- Output shaft of an air actuator. Two opposed racks turn it 90° and it turns a valve. Heights are from the racks' centre line.
- Racks: module 2, 20°, about 26 mm wide, 18.85 mm of travel, 2.5 kN each.
- It enters from below through a 30 mm bore (-44 to -26), where a split bearing (27 mm bore, 4.9 long) and a 26 x 2 O-ring run on it.
- Upper bush: 14 mm bore, 33 to 40, loaded with 5.4 kN.
- Stop cam: 14.4 mm square hole, 16 to 30.3.
- Valve drive: from below, an eight-pointed sleeve (two 14 mm squares at 45°) up to -32, on an 11 mm square stem reaching -28, to fit in 45° steps.
- Top: VDI/VDE 3845 shaft end, 14 mm, up to 63.5, slot 4 x 4. A dial fits on 10 mm flats and an M6 thread. A 14 x 1 clip holds washers up to 46.
- Greased inside; the top is splashed.
- 6,000 a year.

The highest bending stress is where the shaft drops to 14 mm above the cam. The upper bush pushes 6.5 mm away: 5,400 × 6.5 / 266 mm³ = 132 MPa. With loaded teeth as well, this asks for 42CrMo4: turned, hobbed, broached, hardened, ground and nickel plated.

- **Teeth:** 18.85 mm per quarter turn means a 24 mm pitch circle, so 12 teeth. So few would be undercut; a profile shift of 0.3 just prevents it. The tips measure 29.2 mm and pass the 30 mm bore.
- **Run-out:** a 20 mm shank below the teeth, thinner than their roots, lets the hob leave.
- **Socket:** two 14.1 mm squares at 45°, 16 mm deep. The drilled hole goes 2.5 mm deeper to take the broach's chips.
- **Foot:** the 29.5 mm journal leaves 3.4 mm of metal between the socket's corners and the O-ring groove.
- **Cam seat:** a 14.2 mm square above a shoulder, so the shaft slides up through the cam.

The model, in CadQuery:

```python
"""Pinion."""

import math
import cadquery as cq

SIDES = (-1, 1)
THREADS = {6: (1, 5)}  # pitch, tap drill
DRIVE = 14
CLIP_GROOVE, CLIP_SLOT = 13.4, 1.1  # DIN 471 14 x 1
ROOF = 43.5
MODULE, TEETH, SHIFT, PRESSURE_ANGLE, BACKLASH, GEAR_W = 2, 12, 0.3, 20, 0.1, 26
PITCH, PITCH_R = math.pi * MODULE, MODULE * TEETH / 2
TIP_R = PITCH_R + (1 + SHIFT) * MODULE
JOURNAL_D = 29.5
PINION_FOOT = -43.5
JOURNAL_TOP = -26
SHANK_D = 20
HOB_RELIEF = [(JOURNAL_D, JOURNAL_TOP - 3), (JOURNAL_D - 4, JOURNAL_TOP)]  # diameter, height
LOW_RING_GROOVE, LOW_BAND_GROOVE = (26.8, -41.5, -38.8), (27, -37.3, -32.2)
SHAFT_D, SHAFT_PLAY, SHAFT_TOP, SHAFT_FLATS, FLATS_H, SLOT = 14, 0.06, ROOF + 20, 10, 10, 4  # VDI/VDE 3845 shaft end
SOCKET, SOCKET_H = DRIVE + 0.1, 16  # ISO 5211 F05 star socket
CAM_Z = 16
CAM_H = 14.3
CAM_SQUARE = 14.2
CAM_CORNERS = 18
CAM_SEAT_TOP = CAM_Z + CAM_H - 0.3
THRUST_T = 1.5
PINION_CLIP_Z = ROOF + THRUST_T + 1  # the shim under the clip is picked for 0.1 to 0.3 of end float


def groove(d, start, end):
    return cq.Workplane(origin=(0, 0, start)).circle(d / 2 + 4).circle(d / 2).extrude(end - start)


def star(flats, height):
    """Two squares, 45 degrees apart."""
    square = cq.Workplane().rect(flats, flats).extrude(height)
    return square.union(square.rotate((0, 0, 0), (0, 0, 1), 45))


def gear_outline():
    angle = math.radians(PRESSURE_ANGLE)
    base, root = PITCH_R * math.cos(angle), TIP_R - 2.25 * MODULE
    involute = lambda a: math.tan(a) - a
    at_base = (PITCH / 2 + 2 * SHIFT * MODULE * math.tan(angle) - BACKLASH) / (2 * PITCH_R) + involute(angle)
    flank = [(r, at_base - involute(math.acos(base / r))) for r in (base + (TIP_R - base) * (k / 5) ** 1.5 for k in range(6))]
    step, foot = 2 * math.pi / TEETH, at_base + 0.06
    edges = []
    for k in range(TEETH):
        point = lambda r, a: cq.Vector(r * math.cos(k * step + a), r * math.sin(k * step + a), 0)
        for s in SIDES:
            edges.append(cq.Edge.makeSpline([point(r, s * a) for r, a in flank]))
            edges.append(cq.Edge.makeTangentArc(point(base, s * at_base), point(-1, s * at_base), point(root, s * foot)))
        edges.append(cq.Edge.makeThreePointArc(point(TIP_R, -flank[-1][1]), point(TIP_R, 0), point(TIP_R, flank[-1][1])))
        edges.append(cq.Edge.makeThreePointArc(point(root, foot), point(root, step / 2), point(root, step - foot)))
    return cq.Wire.assembleEdges(edges)


shaft, journal = (SHAFT_D - SHAFT_PLAY) / 2, JOURNAL_D / 2
pinion = (
    cq.Workplane("XZ")
    .polyline([
        (0, PINION_FOOT), (journal - 0.5, PINION_FOOT), (journal, PINION_FOOT + 0.5), *[(d / 2, z) for d, z in HOB_RELIEF],
        (SHANK_D / 2, JOURNAL_TOP), (SHANK_D / 2, CAM_Z), (CAM_CORNERS / 2, CAM_Z), (CAM_CORNERS / 2, CAM_SEAT_TOP), (shaft, CAM_SEAT_TOP),
        (shaft, SHAFT_TOP - 1.5), (shaft - 0.7, SHAFT_TOP), (0, SHAFT_TOP),
    ])
    .close()
    .revolve(360, (0, 0, 0), (0, 1, 0))
)
gear = cq.Workplane().newObject([gear_outline()]).toPending().extrude(GEAR_W / 2, both=True)
pinion = pinion.union(gear)

for cut in (LOW_RING_GROOVE, LOW_BAND_GROOVE, (CLIP_GROOVE, PINION_CLIP_Z, PINION_CLIP_Z + CLIP_SLOT)):
    pinion = pinion.cut(groove(*cut))

for z, flats in ((CAM_Z, (CAM_SQUARE, CAM_SQUARE)), (SHAFT_TOP - FLATS_H, (SHAFT_FLATS, SHANK_D))):
    pinion = pinion.cut(cq.Workplane(origin=(0, 0, z)).circle(SHANK_D).rect(*flats).extrude(SHAFT_TOP - z))

pinion = pinion.cut(cq.Workplane(origin=(0, 0, SHAFT_TOP - SLOT)).box(SLOT, SHANK_D, SLOT, centered=(True, True, False)))
pinion = pinion.cut(star(SOCKET, SOCKET_H).translate((0, 0, PINION_FOOT)))

# socket pilot
pinion = pinion.cut(cq.Workplane(origin=(0, 0, PINION_FOOT)).circle((DRIVE + 0.5) / 2).extrude(SOCKET_H + 2.5))

# indicator thread
for d, depth in ((THREADS[6][1], 18), (6, 16)):
    pinion = pinion.cut(cq.Workplane(origin=(0, 0, SHAFT_TOP)).circle(d / 2).extrude(-depth))

result = pinion
```
